Two of these plates stand on edge on a table, side by side, and carry an air cylinder between them. Datum: the end that butts on a cross plate, at table level. All distances run outward from there. One design serves both: one plate gets the dowel to the cross plate, the other the adjusting screws.

- **Cross plate:** M8 screws 30 and 80 mm up, an 8 mm dowel 50 mm up.
- **Table:** M10 screws from below at 65 and 260 mm.
- **Guide block against the inner face:** M10 screws at 15 and 131 mm, 65 mm up. Two M6 adjusting screws at 41 and 105 mm, 89 mm up, must be reached from outside.
- **Cylinder lugs:** their undersides lie 105 mm above the table and reach 24 mm out from the inner face. M10 screws at 184 and 300 mm and an 8 mm dowel at 201 mm lie 12 mm from that face. The outer lug ends at 313 mm.

The cylinder pushes back with 2.95 kN, half on each plate, at lug height. Eight a year, indoors.

Everything here is a flat face or a hole, so I start from S235 flat bar, saw it, grind it and finish it on the mill. The plate is 313 x 105 x 24 mm. The 24 mm supports the full width of the lugs and leaves 7 mm of steel on each side of an M10 thread in the edge.

Thrust goes through the pressed dowel, not the screws: 1,475 N on 50 mm² is 29 MPa. It also tries to tip the plate about its outer end with 1,475 x 0.105 = 155 N·m. The inner table screw, 248 mm from that end, could hold this alone with about 620 N.

The guide block's screws pass through 11 mm clearance holes, so the plate can be drawn up against the block. The adjusting screws are reached through 7 mm holes. All face edges have a 1 mm chamfer.

The model, in FreeCAD:

```python
"""Short plate."""

import math
import FreeCAD as App
import Part
from FreeCAD import Vector

PLATE_H, PLATE_T, PLATE_EDGE = 105, 24, 1
WAY_SCREW_H, GIB_SCREW_H, GIB_HOLE = 65, 89, 7
DOWEL_D = 8
DOWEL_IN = 14
DOWEL_PRESS = 0.02


class Arm:
    """Sizes of one pair of arms, measured outward from the machine's middle. The short plate's datum lies LONG.half = 90 mm out from there."""

    def __init__(self, half, end, lug_screws, lug_dowel, way, way_screws, gib_screws, foot_screws):
        self.half = half  # half the outside width of the channel
        self.end = end
        self.lug_screws = lug_screws
        self.lug_dowel = lug_dowel
        self.way = way  # middle of the way block
        self.way_screws = way_screws  # to each side of that middle
        self.gib_screws = gib_screws
        self.foot_screws = foot_screws  # from under the table


LONG = Arm(half=90, end=550, lug_screws=(416, 534), lug_dowel=436, way=207, way_screws=69, gib_screws=57, foot_screws=(170, 460))
SHORT = Arm(half=76, end=403, lug_screws=(274, 390), lug_dowel=291, way=163, way_screws=58, gib_screws=32, foot_screws=(155, 350))
SHORT_PLATE_L = SHORT.end - LONG.half
JOINT_SCREWS_H, JOINT_DOWEL_H = (30, 80), 50  # to the cross plate
WAY = {"-X": Vector(-1, 0, 0), "-Y": Vector(0, -1, 0), "+Z": Vector(0, 0, 1), "-Z": Vector(0, 0, -1)}
PITCH = {4: 0.7, 5: 0.8, 6: 1, 8: 1.25, 10: 1.5, 16: 2, 20: 2.5}
CLEARANCE = {4: 4.5, 5: 5.5, 6: 6.6, 8: 9, 10: 11}
MOUTH, DRILL_POINT, REAM_STOCK = 0.4, 140, 0.2
SIDES = (-1, 1)


class Holes:
    """Like holes in one face: drill, tap or ream."""

    def __init__(self, kind, size, face, at, depth, blind=False):
        self.kind = kind
        self.size = size
        self.face = face
        self.at = at
        self.depth = depth
        self.blind = blind

    @property
    def pitch(self):
        return PITCH[self.size]

    @property
    def drill(self):
        if self.kind == "tap":
            return round(self.size - self.pitch + 0.01, 1)
        if self.kind == "ream":
            return round(self.size - REAM_STOCK, 1)
        return self.size

    @property
    def drill_depth(self):
        return self.depth + (2.5 * self.pitch if self.kind == "tap" else 0.5)


def facing(point, way):
    """A place whose z axis points along way."""
    return App.Placement(Vector(*point), App.Rotation(Vector(0, 0, 1), WAY[way]))


def cutter(holes):
    """The room that one hole takes, under z = 0."""
    r = holes.size / 2
    floor = [(0, -holes.depth)]
    if holes.blind:
        pilot = holes.drill / 2
        floor = [(pilot, -holes.depth), (pilot, -holes.drill_depth), (0, -holes.drill_depth - pilot / math.tan(math.radians(DRILL_POINT / 2)))]
    section = [(0, 0), (r + MOUTH, 0), (r, -MOUTH), (r, -holes.depth), *floor, (0, 0)]
    face = Part.Face(Part.makePolygon([Vector(x, 0, z) for x, z in section]))
    return face.revolve(Vector(0, 0, 0), Vector(0, 0, 1), 360)


def drill(piece, table):
    """Cuts a table of holes into the piece."""
    for holes in table.values():
        room = cutter(holes)
        for p in holes.at:
            piece = piece.cut(room.transformed(facing(p, holes.face).toMatrix()))
    return piece


def pressed_dowels(face, at):
    return Holes("ream", DOWEL_D - DOWEL_PRESS, face, at, DOWEL_IN + 1, blind=True)


def side_holes(arm, xs):
    """The holes that every arm has through and into its plates; xs turns a distance from the machine's middle into places on the plate."""
    face, top = -PLATE_T / 2, PLATE_H
    return {"way": Holes("drill", CLEARANCE[10], "-Y", [(x, face, WAY_SCREW_H) for s in SIDES for x in xs(arm.way + s * arm.way_screws)], PLATE_T),
            "gib": Holes("drill", GIB_HOLE, "-Y", [(x, face, GIB_SCREW_H) for s in SIDES for x in xs(arm.way + s * arm.gib_screws)], PLATE_T),
            "lugs": Holes("tap", 10, "+Z", [(x, 0, top) for at in arm.lug_screws for x in xs(at)], 20, blind=True),
            "lug dowels": pressed_dowels("+Z", [(x, 0, top) for x in xs(arm.lug_dowel)]),
            "foot": Holes("tap", 10, "-Z", [(x, 0, 0) for at in arm.foot_screws for x in xs(at)], 22, blind=True)}


SHORT_PLATE_HOLES = {
    **side_holes(SHORT, lambda x: (x - LONG.half,)),
    "joint": Holes("tap", 8, "-X", [(0, 0, z) for z in JOINT_SCREWS_H], 19, blind=True),
    "joint dowel": pressed_dowels("-X", [(0, 0, JOINT_DOWEL_H)])}


def make_short_plate():
    plate = Part.makeBox(SHORT_PLATE_L, PLATE_T, PLATE_H, Vector(0, -PLATE_T / 2, 0))
    edges = [e for e in plate.Edges if abs(e.CenterOfMass.y) > PLATE_T / 2 - 0.01]
    plate = plate.makeChamfer(PLATE_EDGE, edges)
    return drill(plate, SHORT_PLATE_HOLES)


result = make_short_plate()
Part.show(result)
```
